- Covers the back of an actuator's motor and holds the board that counts its turns.
- Datum: the motor's axis, and the gear case's front face at z = 0. The actuator's tube runs alongside from x = −16 mm, 28 mm wide, with its two near corners cut back 6 mm at 45°; keep clear of it.
- Motor: 31 mm can ending at z = 33 mm, then a 10 mm boss to 34.8 mm.
- Two posts at x = −14.7, y = ±14.2 mm end at z = 30 mm with M3 threads.
- Board: 26.4 × 33.6 × 1.6 mm, centred at x = 2.6 mm. Its top lies about 2 mm below a 20 mm magnet, which spans z = 39 to 42 mm.
- A lid closes it at z = 43 mm, with two 2.2 mm tapping screws at x = 12.3, y = ±13.3 mm through lid and board. Round each screw a 5.4 mm post reaches down from the lid and presses the board on its seat.
- A 4.6 mm lead leaves towards the case, 24.3 mm off the axis at −y. An 18 mm square stick-on tie mount goes beside it.
- Dusty room, warm motor; 180 a year.

This shape has a chamber, a hood and a skirt with undercuts between them. At 180 a year a mould doesn't pay, so I print it in PA12, which stands the motor's warmth.

A 1.7 mm deck crosses behind the motor with its top at z = 35.3 mm. The board lies on it, which leaves 2.1 mm to the magnet. A 10.6 mm hole clears the motor's boss, and a shallow pocket clears the lead's solder joints.

Two ears, 13 mm deep, sit on the posts and carry the housing by its M3 screws. The tapping screws bite into bosses under the deck, with 1.7 mm pilot holes.

The skirt round the motor has 1.7 mm walls and is open towards the tube, where there is no room for it. Its −y wall stays flat for the tie mount. Near the case a ribbed band, 1 mm proud, stiffens that side's free edge.

The lead enters through a hood on the −y side, by a 4.9 mm hole that faces the case. On the arm's two upright actuators the hole looks down, so dust doesn't fall straight in. On the third, which lies flat and tips its rod end down when the arm reaches low, it looks up, and only the close fit round the lead, 0.15 mm a side, holds dust back.

The hood's cavity starts at the deck's top, z = 35.3 mm; below that the hood is solid for 5.3 mm round the lead's hole. On a plain 1.7 mm floor the cavity would cut through the skirt's wall and leave a notch of 5.6 × 2.2 mm in the deck's edge, by which dust from round the motor would reach the board. With the deck's edge whole, that dust has only the gap round the motor's boss, 0.3 mm a side.

The part in build123d (millimetres):

```python
"""Sensor housing. Here the motor's axis is at x = 33 and the gear case's front face at z = 63: take these off for the brief's x and z."""

import math
from build123d import *

DOWN = (Align.CENTER, Align.CENTER, Align.MAX)
FINE_EDGE = 0.3
M3_CLEAR = 3.4
CASE_W = 38
CASE_Z = 63
MOTOR_X = 33
MOTOR_BOSS = 10
MODULE_X, MODULE_R, MODULE_WALL, MODULE_Z, LID_T = (17.4, 51), 8, 1.7, 108, 2
SKIRT_Z, BAND_Z, BAND_PROUD, BAND_X, SKIRT_OPEN_X = 67, 73, 1, 21, 22.5
BAND_RIB, BAND_GROOVE = 3.5, 0.6
POST = (18.3, 14.2)
POST_L = 30
POST_EAR = 3.7
DECK_Z, LID_SCREW, LID_BOSS, LID_PILOT_HOLE = 98.3, (45.3, 13.3), 4.4, 1.7
HOOD_W, HOOD_OUT, HOOD_Z = 9, 9.5, 93
HALL_WIRE_Y = -14.5
MOUNT_H = 3
SENSOR_LEAD = 4.6
POSTS = [(POST[0], s * POST[1]) for s in (-1, 1)]
LID_SCREWS = [(LID_SCREW[0], s * LID_SCREW[1]) for s in (-1, 1)]
SENSOR_Y = -CASE_W / 2 - MOUNT_H - SENSOR_LEAD / 2


def level(z):
    return Plane.XY.offset(z)


def bore(plane, places, d, depth, lead=0.0, through=False):
    """Cutters for holes that go down from a plane, with a lead-in at the mouth, and at the far end if they go through."""
    r = d / 2
    wall = [(r + lead, 0), (r, -lead)] if lead else [(r, 0)]
    wall += [(r, lead - depth), (r + lead, -depth)] if through and lead else [(r, -depth)]
    with BuildPart(mode=Mode.PRIVATE) as cutter:
        with BuildSketch(Plane.XZ):
            Polygon((0, 0), *wall, (0, -depth), align=None)
        revolve(axis=Axis.Z)
    return [plane.location * Pos(p) * cutter.part for p in places]


def under(z):
    """The plane at z, seen from below; its y is reversed."""
    return Plane((0, 0, z), x_dir=(1, 0, 0), z_dir=(0, 0, -1))


def module_outline(inset=0.0):
    with BuildSketch(mode=Mode.PRIVATE) as outline:
        with Locations((sum(MODULE_X) / 2, 0)):
            Rectangle(MODULE_X[1] - MODULE_X[0] - 2 * inset, CASE_W - 2 * inset)
        fillet(outline.vertices().group_by(Axis.X)[-1], MODULE_R - inset)
    return outline.sketch


def module_ears():
    with BuildSketch(mode=Mode.PRIVATE) as ears:
        for x, y in POSTS:
            with Locations((x, math.copysign((CASE_W / 2 + POST[1] - POST_EAR) / 2, y))):
                RectangleRounded(2 * POST_EAR, CASE_W / 2 - POST[1] + POST_EAR, 2)
    return ears.sketch


def module_hood(inset=0.0):
    with BuildSketch(mode=Mode.PRIVATE) as hood:
        with Locations((MOTOR_X, -CASE_W / 2)):
            SlotOverall(2 * (HOOD_OUT - inset), HOOD_W - 2 * inset, rotation=90)
        with Locations((MOTOR_X, -CASE_W / 2 + 2 * inset + 0.5)):
            Rectangle(2 * HOOD_W, 2 * HOOD_OUT, align=(Align.CENTER, Align.MIN), mode=Mode.SUBTRACT)
    return hood.sketch


rim, ear_z, deck, big = MODULE_Z - LID_T, CASE_Z + POST_L, DECK_Z - MODULE_WALL, 2 * CASE_W
with BuildPart() as housing:
    with BuildSketch(level(SKIRT_Z)):  # a skirt round the motor, open toward the tube
        add(module_outline())
        add(module_outline(MODULE_WALL), mode=Mode.SUBTRACT)
        with Locations((SKIRT_OPEN_X, MODULE_WALL - CASE_W / 2)):
            Rectangle(big, big, align=(Align.MAX, Align.MIN), mode=Mode.SUBTRACT)
    extrude(amount=deck - SKIRT_Z)
    with Locations((BAND_X, 0, BAND_Z)):
        Box(big, big, big, align=(Align.MAX, Align.CENTER, Align.MAX), mode=Mode.SUBTRACT)
    with BuildSketch(level(CASE_Z + FINE_EDGE)):  # the stiffening band on the lead's side
        add(module_outline(-BAND_PROUD))
        add(module_outline(MODULE_WALL), mode=Mode.SUBTRACT)
        with Locations((BAND_X, 0)):
            Rectangle(big, big, align=(Align.MIN, Align.MAX), mode=Mode.INTERSECT)
    extrude(amount=BAND_Z - CASE_Z - FINE_EDGE)
    with BuildSketch(level(CASE_Z + FINE_EDGE + BAND_RIB)):  # a groove parts it into two ribs
        add(module_outline(-2 * BAND_PROUD))
        add(module_outline(BAND_GROOVE - BAND_PROUD), mode=Mode.SUBTRACT)
    extrude(amount=BAND_Z - CASE_Z - FINE_EDGE - 2 * BAND_RIB, mode=Mode.SUBTRACT)
    extrude(level(deck) * module_outline(), amount=rim - deck)
    extrude(level(HOOD_Z) * module_hood(), amount=rim - HOOD_Z)
    extrude(level(DECK_Z) * module_outline(MODULE_WALL), amount=big, mode=Mode.SUBTRACT)  # the board's chamber
    extrude(level(DECK_Z) * module_hood(MODULE_WALL), amount=big, mode=Mode.SUBTRACT)  # no lower, or it would open the skirt and the deck
    extrude(level(ear_z) * module_ears(), amount=rim - ear_z)
    with Locations(*[(x + 0.6, y + math.copysign(0.6, y), deck) for x, y in LID_SCREWS]):
        Cylinder(LID_BOSS / 2 + 0.8, 7, align=DOWN)
    with Locations((MOTOR_X, HALL_WIRE_Y, DECK_Z)):
        Box(HOOD_W, 2.4, 0.8, align=DOWN, mode=Mode.SUBTRACT)  # room for the solder joints
    add(bore(level(DECK_Z), [(MOTOR_X, 0)], MOTOR_BOSS + 0.6, MODULE_WALL, FINE_EDGE, True), mode=Mode.SUBTRACT)
    add(bore(level(DECK_Z), LID_SCREWS, LID_PILOT_HOLE, 7.5) + bore(level(rim), POSTS, M3_CLEAR, rim - ear_z), mode=Mode.SUBTRACT)
    add(bore(under(HOOD_Z), [(MOTOR_X, -SENSOR_Y)], SENSOR_LEAD + 0.3, rim - HOOD_Z), mode=Mode.SUBTRACT)

result = housing.part
```
